This is the fixed body of an optical encoder on a servo motor, 5,000 a year, and it must hold lamp, bearings and sensor board true to each other up to about 100 °C. Heights count from the face that rests on a flat spring, whose M3 screws lie on a 51 mm circle at 45 and 225°: two bearings of 24 mm outside occupy -3.1 to 1.9 and 3.4 to 8.4 mm, a 44 mm glass disc turns from 11.1 to 12.1 mm, and a 58 mm board lies at 14.7 mm with M2.5 screws at 60, 180 and 300° and 2.5 mm dowels at 90 and 260°, all at 25.5 mm radius. A 5.4 mm lamp, 5 mm long, shines up at 0° and 18.5 mm radius, the motor's bracket below has a 33 mm hole and lies 3.3 mm under the datum, and the spring's other screws stand at 32 mm radius with 5.7 mm heads.

Accuracy depends on the bearing seat, the board's face and the dowels, so one solid piece carries them all. 6061-T6 bar turns cleanly, and milling adds the rest.

A 29 mm boss round the lower bearing reaches 3.6 mm down, just into the bracket's hole, with 2 mm to spare all round. That saves height. The upper bearing rests against a lip 1 mm thick with a 21.5 mm bore. The lower one can float.

The rim is 58 mm outside, so the spring's outer screw heads can still be reached past it. Inside it is 45.6 mm, 0.8 mm clear of the disc. The wall of 6.2 mm takes the board's screws and dowels.

Underneath, 1 mm is milled away between the two screw places. Only two feet then touch the spring, and the rest of it can flex. A 3 mm groove leads the lamp's wires out.

CAD program (build123d, mm):

```python
"""Encoder base. The lamp lies on +x, and its wires leave by a groove underneath. Bearing seat, rim and dowels place the sensor over the tracks."""

from math import cos, radians, sin, tan
from build123d import *

LEAD_IN = 0.5
EDGE_BREAK = 0.3
PITCH = {2.5: 0.45, 3: 0.5, 4: 0.7, 5: 0.8}
CORE_DRAFT = 3
FRAME_END_AT = 223
REAR_T = 6
PAD_H = 5
PAD_BOSS_H = 3
PIN_PRESS = 0.02
ENCODER_BEARING, ENCODER_BEARING_AT = (15, 24, 5), 234.2  # 6802
ENCODER_WAVE_GAP = 1.5
LEAF_T = 0.3
LEAF_PCD = 51
LEAF_ANGLE = 45
LEAF_THREAD = 6.5
BASE_D, BASE_BOSS_D, BASE_LIP_D, BASE_LIP_T, BASE_ROOM_D = 58, 29, 21.5, 1, 45.6
FOOT_H, FOOT_RELIEF_W, FOOT_RELIEF_OFF = 1, 12, 22
POST_R = 25.5
POST_THREAD = 5.5
BOARD_PIN_D = 2.5
BOARD_PIN_SUNK = 4
TRACK_R = 18.5
DISC_T = 1
DISC_LIFT = 1.7
SENSOR = (4, 1.1)
SENSOR_GAP = 1.5
LAMP_D, LAMP_L, LAMP_PLAY, WIRE_WAY = 5.4, 5, 0.1, 3
CAP_AT = FRAME_END_AT + REAR_T
LEAF_AT = CAP_AT + PAD_H + PAD_BOSS_H
BASE_AT = LEAF_AT + LEAF_T
POST_ANGLES, BOARD_PIN_ANGLES = (60, 180, 300), (90, 260)
FOOT_ANGLES = (LEAF_ANGLE, LEAF_ANGLE + 180)


def turned(x, y, angle):
    a = radians(angle)
    return x * cos(a) - y * sin(a), x * sin(a) + y * cos(a)


def circle_of(pcd, angles):
    return [turned(pcd / 2, 0, a) for a in angles]


def lean(height, angle=CORE_DRAFT):
    return height * tan(radians(angle))


FEET = circle_of(LEAF_PCD, FOOT_ANGLES)
POSTS, BOARD_PINS = circle_of(2 * POST_R, POST_ANGLES), circle_of(2 * POST_R, BOARD_PIN_ANGLES)


def outline(points, plane=Plane.XY):
    """A closed sketch through (x, y) or (x, y, corner radius)."""
    with BuildSketch(plane) as sketch:
        Polygon(*[p[:2] for p in points], align=None)
        for x, y, radius in (p for p in points if len(p) == 3):
            fillet(sketch.vertices().sort_by_distance((x, y, 0))[0], radius)
    return sketch.sketch


def half_section(points):
    """The sketch of a round feature, through (radius, z)."""
    return outline(points, Plane.XZ)


def drilled(d, depth):
    """A blind hole from z = 0 downward, with the point of a 140 degree drill."""
    with BuildPart() as hole:
        revolve(half_section([(0, 0), (d / 2, 0), (d / 2, -depth), (0, -depth - lean(d / 2, 20))]), Axis.Z)
    return hole.part


def drill_depth(m, thread):
    return thread + 1.6 * PITCH[m]


def tapped(m, thread):
    with BuildPart() as hole:
        Cylinder(m / 2, thread, align=(Align.CENTER, Align.CENTER, Align.MAX))
        add(drilled(round(m - PITCH[m], 2), drill_depth(m, thread)))
    return hole.part


ENCODER_BEARINGS_AT = (ENCODER_BEARING_AT, ENCODER_BEARING_AT + ENCODER_BEARING[2] + ENCODER_WAVE_GAP)
BOSS_END_H = ENCODER_BEARING_AT - LEAD_IN - BASE_AT
LIP_H = ENCODER_BEARINGS_AT[1] + ENCODER_BEARING[2] - BASE_AT
FLOOR_H = LIP_H + BASE_LIP_T
DISC_H = FLOOR_H + DISC_LIFT
BOARD_H = DISC_H + DISC_T + SENSOR_GAP + SENSOR[1]
WIRE_WAY_H = FOOT_H + WIRE_WAY - LEAD_IN
FOOT_RELIEFS = [(a + FOOT_RELIEF_OFF, a + 180 - FOOT_RELIEF_OFF) for a in FOOT_ANGLES]

rim, boss, seat, room, c = BASE_D / 2, BASE_BOSS_D / 2, ENCODER_BEARING[1] / 2, BASE_ROOM_D / 2, LEAD_IN
with BuildPart() as base:
    revolve(half_section([
        (seat + c, BOSS_END_H), (boss - c, BOSS_END_H), (boss, BOSS_END_H + c), (boss, 0), (rim, 0), (rim, BOARD_H - EDGE_BREAK),
        (rim - EDGE_BREAK, BOARD_H), (room, BOARD_H), (room, FLOOR_H), (BASE_LIP_D / 2, FLOOR_H), (BASE_LIP_D / 2, LIP_H),
        (seat, LIP_H), (seat, BOSS_END_H + c)]), Axis.Z)
    with BuildSketch():
        for start, end in FOOT_RELIEFS:
            SlotArc(Edge.make_circle(LEAF_PCD / 2, start_angle=start, end_angle=end), FOOT_RELIEF_W)
    extrude(amount=FOOT_H, mode=Mode.SUBTRACT)
    with BuildSketch():
        SlotCenterPoint((rim, 0), (TRACK_R, 0), WIRE_WAY)
    extrude(amount=WIRE_WAY_H, mode=Mode.SUBTRACT)
    with Locations((TRACK_R, 0, FLOOR_H)):
        CounterBoreHole(WIRE_WAY / 2, (LAMP_D + LAMP_PLAY) / 2, LAMP_L, FLOOR_H)
    with Locations(*[Location((x, y), (180, 0, 0)) for x, y in FEET]):
        add(tapped(3, LEAF_THREAD), mode=Mode.SUBTRACT)
    with Locations(*[(x, y, BOARD_H) for x, y in POSTS]):
        add(tapped(2.5, POST_THREAD), mode=Mode.SUBTRACT)
    with Locations(*[(x, y, BOARD_H) for x, y in BOARD_PINS]):
        add(drilled(BOARD_PIN_D - PIN_PRESS, BOARD_PIN_SUNK + 1), mode=Mode.SUBTRACT)

result = base.part
```
